It closes the motor, centres the rotor's rear bearing and houses the driver board. 1,000 a year; depths from the motor housing's rear face.

- Housing: 120 mm across, spigot 111.6 x 1.5 high, twelve M2.5 x 10 on 115 mm from 15°, 5.5 mm of thread used.
- Bearing 37 x 4, at 6 to 10 mm, entered from the front and pushed rearwards by 30 N. A 29 mm code ring passes through behind it.
- Rotor's disc, 82.6 mm across, turns at up to 5 mm depth.
- Winding ends at 4.5 mm depth. Three leads with lugs at 17.4°, 89.4° and -54.6°, and a plug at 230°, rise to the board; each needs an 8 mm passage centred on 46.8 mm radius.
- Board, 91 mm across, underside at 13.7 mm: five M2.5 on 82 mm from 36°.
- Cover at 22.5 mm: five M2.5 on 98.8 mm, same angles.

The air is dry, and heat must reach the housing.

The rotor's air gap depends on this bearing seat, so seat and register are turned in one chucking. That comes last, after the bay is milled and the screw holes are drilled: cutting the web down to 1.8 mm would warp a finished seat, and the housing's screw holes leave only 0.33 mm of wall to the register. 6061-T6 keeps it light and leads heat from the cover to the housing; it is anodised.

A web 1.8 mm thick spans the motor. In its middle a 41 mm boss holds the bearing, with 2 mm of wall round it. The lip behind takes the preload, and its 34.4 mm bore lets the code ring through.

The bay is 106 mm outside with 2 mm walls. That is narrower than the 120 mm rim, so the housing's screws stay within reach from behind. Twelve notches, 8 mm wide and 3 mm deep, sink their heads. Five ribs 7 mm wide grow from the wall as board posts, and bosses above them take the cover's screws. Four 8 mm windows pass the leads.

CAD program (FreeCAD, mm):

```python
"""Rear bracket, drawn about Z with z rearwards; the motor housing's rear face is at z = 34.5."""

import math
import FreeCAD as App
import Part
from FreeCAD import Vector

BEARING_FIT = 0.01
EDGE = 0.3
LEAD_IN = 0.5
THREADS = {2: (0.4, 1.6, 2.4), 2.5: (0.45, 2.05, 2.7), 3: (0.5, 2.5, 3.4), 5: (0.8, 4.2, 5.5)}
DRILL_POINT = 140
TAP_MOUTH = 0.2
BODY_R = 60
SEAM_Z = 34.5
REGISTER_R, REGISTER_L, REGISTER_PLAY = 55.8, 1.5, 0.04  # centres the rear bracket, turned to H7/g6
CORNER = 4.2  # milled inside corners
SMALL_SCREW = 2.5
SMALL_SCREW_L = 10
REAR_BEARING = (30, 37, 4)
REAR_BEARING_Z = 40.5
REAR_BEARING_END = REAR_BEARING_Z + REAR_BEARING[2]
RIM_Z = 42
NOTCHES, NOTCH_ANGLE, NOTCH_W, NOTCH_X, NOTCH_Z, NOTCH_CORNER = 12, 15, 8, 55, 39, 2.2
REAR_SCREW_R = 57.5
RIM_BORE_R, WEB_Z = 54, (40.2, RIM_Z)
BOSS_R, BOSS_Z, BOSS_LIP_R = 20.5, 46, 17.2
BAY_R, BAY_WALL, BAY_Z = 51, 2, 57  # electronics bay
LEAD_WINDOW_D, LEAD_WINDOW_R = 8, 46.8  # passes a lug or the thermistor's plug
COVER_SCREW_R, COVER_BOSS_R = 49.4, 3
COVER_T = 2
BOARD_Z = 48.2
BOARD_T = 1.6
BOARD_POSTS, BOARD_POST_R, BOARD_POST_W, BOARD_SCREW_L = 5, 41, 7, 6
BRIDGE_ANGLES = [k * 360 / BOARD_POSTS for k in (1, 0, -1)]  # each half bridge between two posts, far from the encoders
TERMINAL_X = 37.5
LUG_X = (5, 9.8)
LUG_WAY = 62
SENSOR_ANGLE = 230
LEAD_BEND = 6.2


def polar(radius, angle):
    return radius * math.cos(math.radians(angle)), radius * math.sin(math.radians(angle))


def spread(count, start=0):
    return [start + 360 * k / count for k in range(count)]


def half_section(points):
    """A lathe section through (r, z) points; a third number is that corner's chamfer."""
    corners = [Vector(p[0], 0, p[1]) for p in points]
    outline = []
    for i, p in enumerate(points):
        corner = corners[i]
        if len(p) == 3:
            for other in (corners[i - 1], corners[(i + 1) % len(corners)]):
                outline.append(corner + (other - corner).normalize() * p[2])
        else:
            outline.append(corner)
    return Part.Face(Part.makePolygon(outline + outline[:1]))


def revolved(points):
    return half_section(points).revolve(Vector(0, 0, 0), Vector(0, 0, 1), 360)


def prism(face, z0, z1):
    return face.translated(Vector(0, 0, z0)).extrude(Vector(0, 0, z1 - z0))


def blind_hole(size, depth, drill, drilled, mouth, way):
    """The room of a tapped or reamed blind hole with its pilot and chamfer; way is +1 or -1 along z."""
    point = drill / 2 / math.tan(math.radians(DRILL_POINT / 2))
    section = [(0, 0), (mouth / 2, 0), (size / 2, (mouth - size) / 2), (size / 2, depth), (drill / 2, depth), (drill / 2, drilled), (0, drilled + point)]
    return revolved([(r, way * z) for r, z in section])


def tap_drill_depth(size, depth):
    return round(depth + 1.6 * THREADS[size][0], 1)


def tapped_hole(size, depth, way, mouth=None):
    return blind_hole(size, depth, THREADS[size][1], tap_drill_depth(size, depth), mouth or size + TAP_MOUTH, way)


def thread_depth(length, grip):
    """Thread for a screw of that length through that grip, with room under its tip."""
    return length - grip + 0.8


REGISTER_Z = SEAM_Z + REGISTER_L
REAR_HOLES = [polar(REAR_SCREW_R, a) for a in spread(NOTCHES, NOTCH_ANGLE)]
REAR_SEAT_R = (REAR_BEARING[1] + BEARING_FIT) / 2
BOARD_POST_ANGLES = spread(BOARD_POSTS, 180 / BOARD_POSTS)
COVER_HOLES = [polar(COVER_SCREW_R, a) for a in BOARD_POST_ANGLES]
BOARD_HOLES = [polar(BOARD_POST_R, a) for a in BOARD_POST_ANGLES]
COVER_THREAD = thread_depth(SMALL_SCREW_L, COVER_T)
BOARD_THREAD = thread_depth(BOARD_SCREW_L, BOARD_T)
BRACKET_SECTION = [
    (REGISTER_R + REGISTER_PLAY / 2, SEAM_Z), (BODY_R, SEAM_Z, 0.2), (BODY_R, RIM_Z, EDGE), (BAY_R + BAY_WALL, RIM_Z), (BAY_R + BAY_WALL, BAY_Z),
    (BOSS_LIP_R, BAY_Z), (BOSS_LIP_R, REAR_BEARING_END), (REAR_SEAT_R, REAR_BEARING_END), (REAR_SEAT_R, WEB_Z[0], LEAD_IN),
    (RIM_BORE_R, WEB_Z[0]), (RIM_BORE_R, REGISTER_Z + EDGE), (REGISTER_R + REGISTER_PLAY / 2, REGISTER_Z + EDGE)]
RISER = (TERMINAL_X + polar(LUG_X[1] + LEAD_BEND, LUG_WAY)[0], polar(LUG_X[1] + LEAD_BEND, LUG_WAY)[1])
LEAD_WINDOWS = [polar(LEAD_WINDOW_R, a + math.degrees(math.atan2(RISER[1], RISER[0]))) for a in BRIDGE_ANGLES] + [polar(LEAD_WINDOW_R, SENSOR_ANGLE)]


def bay_room(with_posts):
    """The bay's outline, with its corners rounded, around the board posts or only the cover's bosses."""
    reach = BAY_R - CORNER
    if with_posts:
        half = BOARD_POST_W / 2
        y = half + CORNER
        centre = Vector(math.sqrt(reach ** 2 - y ** 2), y, 0)
        foot = Vector(centre.x, half, 0)
        end = Vector(BOARD_POST_R, half, 0)
        nose = Vector(BOARD_POST_R - half, 0, 0)
    else:
        x = (reach ** 2 + COVER_SCREW_R ** 2 - (COVER_BOSS_R + CORNER) ** 2) / (2 * COVER_SCREW_R)
        centre = Vector(x, math.sqrt(reach ** 2 - x ** 2), 0)
        boss = Vector(COVER_SCREW_R, 0, 0)
        foot = boss + (centre - boss) * (COVER_BOSS_R / (COVER_BOSS_R + CORNER))
        end = foot
        nose = Vector(COVER_SCREW_R - COVER_BOSS_R, 0, 0)
    rim = centre * (BAY_R / reach)
    middle = centre + (rim + foot - centre * 2).normalize() * CORNER

    # One post or boss on +x, then the bay's wall up to the next
    edges = [Part.Arc(Vector(end.x, -end.y, 0), nose, end).toShape()]
    for side in (-1, 1):
        a, b, c, d = [Vector(p.x, side * p.y, 0) for p in (rim, middle, foot, end)]
        edges.append(Part.Arc(a, b, c).toShape())
        if with_posts:
            edges.append(Part.LineSegment(c, d).toShape())
    pitch = 360 / BOARD_POSTS
    rim_angle = math.degrees(math.atan2(rim.y, rim.x))
    edges.append(Part.Arc(rim, Vector(*polar(BAY_R, pitch / 2)), Vector(*polar(BAY_R, pitch - rim_angle))).toShape())

    outline = [e.rotated(Vector(0, 0, 0), Vector(0, 0, 1), a) for a in BOARD_POST_ANGLES for e in edges]
    return Part.Face(Part.Wire(Part.sortEdges(outline)[0]))


def notch():
    block = Part.makeBox(12, NOTCH_W, RIM_Z - NOTCH_Z, Vector(NOTCH_X, -NOTCH_W / 2, NOTCH_Z))
    return block.makeFillet(NOTCH_CORNER, [e for e in block.Edges if e.BoundBox.ZLength > 1])


bracket = revolved(BRACKET_SECTION)

# Electronics bay with board posts, bearing boss and the leads' windows
bracket = bracket.cut(prism(bay_room(False), BOARD_Z, BAY_Z))
bracket = bracket.cut(prism(bay_room(True), BOSS_Z, BOARD_Z))
boss = Part.makeCylinder(BOSS_R, BOSS_Z - WEB_Z[1], Vector(0, 0, WEB_Z[1]))
bracket = bracket.cut(prism(bay_room(True), WEB_Z[1], BOSS_Z).cut(boss)).removeSplitter()
for x, y in LEAD_WINDOWS:
    bracket = bracket.cut(Part.makeCylinder(LEAD_WINDOW_D / 2, WEB_Z[1] - WEB_Z[0], Vector(x, y, WEB_Z[0])))

# Notches for the screw heads
for angle in spread(NOTCHES, NOTCH_ANGLE):
    bracket = bracket.cut(notch().rotated(Vector(0, 0, 0), Vector(0, 0, 1), angle))
for x, y in REAR_HOLES:
    bracket = bracket.cut(Part.makeCylinder(THREADS[SMALL_SCREW][2] / 2, NOTCH_Z - SEAM_Z, Vector(x, y, SEAM_Z)))
for places, z, depth in ((COVER_HOLES, BAY_Z, COVER_THREAD), (BOARD_HOLES, BOARD_Z, BOARD_THREAD)):
    for x, y in places:
        bracket = bracket.cut(tapped_hole(SMALL_SCREW, depth, -1).translated(Vector(x, y, z)))

result = bracket.removeSplitter()
Part.show(result)
```
